A drone's spray disc is driven by a small motor in a sealed sleeve, and this part closes the sleeve's lower end, holds the motor and must carry off its heat. From its underside, the motor's face is at 10 mm; the motor is 35 mm across and 48 mm long, with two M3 threads at 12.5 mm radius and a 6 mm shaft that leaves downward at 16,000 rpm through a 16 x 7 mm lip seal. The sleeve's bore is 53 mm at its mouth, narrows to 51.6 mm and is 65 mm deep, with M3 screws from two sides at 3.5 mm and a 50 x 1.5 mm O-ring; a 6 mm tube with up to 4 L/min of spray liquid runs down at 21.5 mm radius, a quarter turn from the side screws, the disc's hub turns 1 mm below the underside, the motor loses up to 150 W, and 6,000 are needed a year.

A closed sleeve gives 150 W little way out, but cool liquid passes right beside the motor. I make the base and a jacket round the motor from one piece of 6061, which conducts well.

The jacket is 51 mm across, 40 mm high and bored 35.1 mm, which leaves a thin gap for thermal paste. Its wall is 8 mm thick, so the tube's 6.1 mm hole runs down inside it with about 0.9 mm of metal on each side. With an estimated 3.9 W/K to liquid and air, the motor warms by 150 / 3.9 = 38 K, to be tested.

At 16,000 rpm the shaft must run true in its seal. Motor seat and seal seat are therefore bored from the same end in one chucking.

The 52.4 mm flange carries the O-ring's groove above the two side threads, which keeps water from the motor. The motor's screws are countersunk in the underside, clear of the disc. Their 3.4 mm holes lead from the wet underside to the motor, where the O-ring can't guard them, so the screws go in with silicone sealant under their heads. It is renewed whenever they are taken out. The part is anodised.

CAD program (build123d, mm):

```python
"""Atomiser base. The motor sits in its jacket in thermal paste, and the feed tube is bonded through its whole height with thermal epoxy, so that the spray liquid cools it.
At 4 L/min the liquid takes 2.9 W/K and the air 1 W/K: 150 W of loss warm the motor's case by 38 K. Less flow is less load.
The underside lies at z = -240."""

from collections import namedtuple
from math import radians, tan
from build123d import *

can_d = 58
can_bottom = -240
can_wall = 2.5
can_base_t = 10
feed_r = 21.5
feed_d = 6
spinner_d = 35
spinner_shaft = 6
spinner_screw_r = 12.5
shaft_seal = (16, 7)
jacket_d = 51
jacket_h = 40
can_screw_z = -236.5
can_groove = (-233.5, -231.5)
can_groove_d = 50.5
X = Vector(1, 0, 0)
Z = Vector(0, 0, 1)
sides = (-1, 1)
Drilled = namedtuple("Drilled", "at along d depth tap tap_depth sink ream", defaults=(0, 0, 0, 0))
coarse_pitch = {3: 0.5, 4: 0.7, 5: 0.8, 6: 1.0}
clearance = {3: 3.4, 4: 4.5, 5: 5.5, 6: 6.6}


def tapped(at, along, size, depth):
    """A tapped hole, drilled three pitches deeper than its thread."""
    return Drilled(at, along, round(size - coarse_pitch[size], 1), depth + 3 * coarse_pitch[size] + 0.3 * size, size, depth)


def turning(corners):
    return 1 if sum(a[0] * b[1] - b[0] * a[1] for a, b in zip(corners, [*corners[1:], corners[0]])) > 0 else -1


def outline(corners, plane=Plane.XY):
    """A polygon; a corner with a third number is rounded to that radius."""
    with BuildSketch(plane) as sketch:
        Polygon(*[c[:2] for c in corners[::turning(corners)]], align=None)
        for c in corners:
            if len(c) > 2 and c[2]:
                fillet(sketch.vertices().sort_by_distance((c[0], c[1], 0))[0], c[2])
    return sketch.sketch


def half_section(corners):
    """Radius and height of a round piece, for a revolve about z."""
    return outline(corners, Plane.XZ)


def drill(holes):
    """Cuts drilled, reamed, tapped and countersunk holes from the part being built."""
    tools = []
    for h in holes:
        point = h.d / 2 / tan(radians(59))
        mouth = (h.tap or h.ream or h.d) / 2
        side = [(h.sink / 2, 0), (mouth, h.sink / 2 - mouth)] if h.sink else [(mouth, 0)]
        side += [(mouth, h.tap_depth), (h.d / 2, h.tap_depth), (h.d / 2, h.depth - point)] if h.tap else [(mouth, h.depth - point)]
        side += [(h.d / 2, h.depth - point)] if h.ream else []
        section = Face(Wire.make_polygon([(r, 0, z) for r, z in [(0, 0), *side, (0, h.depth)]]))
        tools.append(Solid.revolve(section, 360, Axis.Z).moved(Plane(Vector(h.at), z_dir=Vector(h.along)).location))
    add(tools, mode=Mode.SUBTRACT)


can_bore, can_base_top = can_d - 2 * can_wall, can_bottom + can_base_t
can_base_d, seal_seat, shaft_way = can_bore - 0.6, (shaft_seal[0], shaft_seal[1] + 0.3), spinner_shaft + 1
jacket_top, jacket_bore = can_base_top + jacket_h, spinner_d + 0.1
jacket_outside = [(jacket_d / 2 - 0.3, jacket_top), (jacket_d / 2, jacket_top - 0.3), (jacket_d / 2, can_base_top + 1), (can_base_d / 2, can_base_top - 0.5)]
jacket_inside = [(jacket_bore / 2 + 0.3, jacket_top), (jacket_bore / 2, jacket_top - 0.3), (jacket_bore / 2, can_base_top),
                 (seal_seat[0] / 2 + 0.5, can_base_top), (seal_seat[0] / 2, can_base_top - 0.5), (seal_seat[0] / 2, can_base_top - seal_seat[1])]


def atomiser_base_holes():
    """The motor's screws go in from the wet underside, with silicone sealant under their heads to keep water from the motor."""
    return [Drilled((0, feed_r, jacket_top), -Z, feed_d + 0.1, jacket_top - can_bottom + 3), *(Drilled((0, side * spinner_screw_r, can_bottom), Z, clearance[3], can_base_t + 3, sink=6.9) for side in sides),
            *(tapped((side * can_base_d / 2, 0, can_screw_z), -X * side, 3, 7) for side in sides)]


with BuildPart() as base:
    revolve(half_section([(shaft_way / 2, can_bottom), (can_base_d / 2, can_bottom), *zip((can_base_d / 2, can_groove_d / 2, can_groove_d / 2, can_base_d / 2), sorted(can_groove * 2)),
                          *jacket_outside[::-1], *jacket_inside, (shaft_way / 2, can_base_top - seal_seat[1])]), Axis.Z)
    drill(atomiser_base_holes())

result = base.part
```
